- Bottom of a sheet metal operator's console that stands on a shelf.
- Datum: lower back edge at mid-width; x to the right, y forward.
- Console sides are 462 mm apart; the front skin's inner face is at y 458.5. All are 1.5 mm steel.
- Shelf: M5 screws come up through it at x ±205, y 35 and 422.
- Post under the shelf, at x 102.5, y 300: its four bolt heads, 14 mm across and 4.4 mm high, lie on the shelf 90 mm either way from that point. Cables rise through the middle and need a grommet for a 40 mm hole.
- Back door: its lower M5 screws are at x ±180, 15 mm up.
- Load: a 25 kg console, and an operator leaning on the front edge with 300 N.
- Dusty hall. Yearly need: 60.

The floor must lie flat on the shelf although bolt heads stand up from it. Four 18 mm holes let the 14 mm heads through with 2 mm to spare all round, so no spacers are needed. A 40 mm hole between them takes the cable grommet.

It is one piece of 1.5 mm DC01, laser-cut and folded once, the same sheet as the skins it is welded to. It fills the 462 mm between the sides and runs 458.5 mm forward to the front skin. A 25 mm lip at the back closes the door opening's lower edge and takes the door's two screws.

All six M5 threads are clinch nuts in 6.4 mm holes, since the sheet is too thin to tap. The four shelf screws stand far apart. An operator's 300 N at y 460 acts only 38 mm outside the front pair, and lifts the back by 300 × 38 / 387 = 29 N, less than the console's own weight there.

CAD program (CadQuery, mm):

```python
"""Console floor, in the whole machine's coordinates: the brief's datum lies at (-2.5, -140, 833), x runs to the operator's right, and forward is -y."""

import cadquery as cq

SHEET = 1.5
CONSOLE_X = (-235, 230)
SHELF_Z = (813, 833)
CONSOLE = [(-140, 1470), (-310, 1470), (-425, 957), (-600, 890), (-600, SHELF_Z[1]), (-140, SHELF_Z[1])]
CONSOLE_MID, CONSOLE_W, CONSOLE_BACK, CONSOLE_FRONT = sum(CONSOLE_X) / 2, CONSOLE_X[1] - CONSOLE_X[0], CONSOLE[0][0], CONSOLE[3][0]
POST_AT = (100, -440)
HEAD_GRID = 180
CONSOLE_SCREWS = [(CONSOLE_MID + x, y) for x in (-205, 205) for y in (-562, -175)]
LIP = 25
CONSOLE_DOOR_SCREWS = [(CONSOLE_MID + x, z) for x in (-180, 180) for z in (SHELF_Z[1] + 15, CONSOLE[0][1] - 15)]


def about(size, middle=0):
    return middle - size / 2, middle + size / 2


CONSOLE_ROOM = about(CONSOLE_W - 2 * SHEET, CONSOLE_MID)

z = SHELF_Z[1]

# Folded sheet with inside radius SHEET
floor = (
    cq.Workplane("YZ", origin=(CONSOLE_ROOM[0], 0, 0))
    .moveTo(CONSOLE_FRONT + SHEET, z)
    .lineTo(CONSOLE_BACK - 2 * SHEET, z)
    .tangentArcPoint((CONSOLE_BACK, z + 2 * SHEET), relative=False)
    .lineTo(CONSOLE_BACK, z + LIP)
    .lineTo(CONSOLE_BACK - SHEET, z + LIP)
    .lineTo(CONSOLE_BACK - SHEET, z + 2 * SHEET)
    .tangentArcPoint((CONSOLE_BACK - 2 * SHEET, z + SHEET), relative=False)
    .lineTo(CONSOLE_FRONT + SHEET, z + SHEET)
    .close()
    .extrude(CONSOLE_ROOM[1] - CONSOLE_ROOM[0])
)

# M5 clinch nuts
floor = (
    floor.copyWorkplane(cq.Workplane("XZ", origin=(0, CONSOLE_BACK, 0)))
    .pushPoints(CONSOLE_DOOR_SCREWS[::2])
    .circle(6.4 / 2)
    .cutBlind(SHEET)
    .copyWorkplane(cq.Workplane("XY", origin=(0, 0, z)))
    .pushPoints(CONSOLE_SCREWS)
    .circle(6.4 / 2)
    .cutBlind(SHEET)
)

# Post and its head screws
floor = (
    floor.copyWorkplane(cq.Workplane("XY", origin=(*POST_AT, z)))
    .rarray(HEAD_GRID, HEAD_GRID, 2, 2)
    .circle(18 / 2)
    .cutBlind(SHEET)
    .pushPoints([(0, 0)])
    .circle(40 / 2)
    .cutBlind(SHEET)
)

result = floor
```
